- A box of plugs stands against a round steel drum on a travelling machine. It is open at the top; chips and coolant fall in. Close it.
- Datum: the drum's upright axis. The drum is 680 mm across, of 2 mm sheet, and goes on past the box's top. Behind the box it has an upright slot, 30 mm wide, 149 mm left of the middle as seen from the front. The slot runs from 20 mm below the box's top edges to the drum's top, and a post stands just inside it.
- The box is of 2 mm sheet, 400 mm wide outside, and its two front corners are folded to an outside radius of 4 mm. Its front face is 400 mm from the axis, and its sides run back to the drum. All its top edges are level.
- Plugs and cables fill the space below, right up to the rim.
- Drum and box are welded together and painted after this part is on.
- Loads: a hand or a tool laid on top.
- 60 a year.

The space below the rim belongs to the plugs, so the roof lies on top of the box's edges and takes nothing from inside. It is one flat sheet, 400 mm wide, with its front and sides flush with the box. Its two front corners are rounded to 4 mm, as the box's are: square ones would stand 1.7 mm past them, where they can catch a sleeve or scratch a hand.

The back edge is an arc of 340.1 mm radius, 0.1 mm larger than the drum's. It follows the drum closely enough to be welded without filler strips. At the drum's slot, though, the arc alone does not close the box: a hole 30 mm wide and about 7 mm deep stays open between its edge and the post, and chips and coolant fall through. The drum's designer is therefore asked to move the slot's lower end up by 32 mm, to 10 mm above the roof, before the drum is cut; the arc then meets whole sheet. In the middle the sheet is 60 mm deep, and at the sides about 124 mm.

DC01, 2 mm thick, matches both neighbours, so the welds join equal sheets. Over so short a depth, held on all sides, it bears a hand without ribs. Laser cutting gives the arc and the straight edges in one pass, and there is nothing to fold. The roof is painted with the welded drum.

The part in OpenSCAD (millimetres):

```openscad
// Panel roof.

$fn = 96;

DRUM_D = 680;
PANEL_Y = -400;
PANEL_END = -276.4;
PANEL_HALF = 200;
PANEL_CORNER = 4;  // outside radius of the box's folds
THICK = 2;

module panel() {
    front = PANEL_Y + PANEL_CORNER;
    hull() {
        // the front corners only
        for (side = [-1, 1])
            translate([side * (PANEL_HALF - PANEL_CORNER), front])
                circle(PANEL_CORNER);
        translate([-PANEL_HALF, front])
            square([2 * PANEL_HALF, PANEL_END - front]);
    }
}

linear_extrude(THICK)
    difference() {
        panel();
        circle(d = DRUM_D + 0.2, $fn = 720);
    }
```
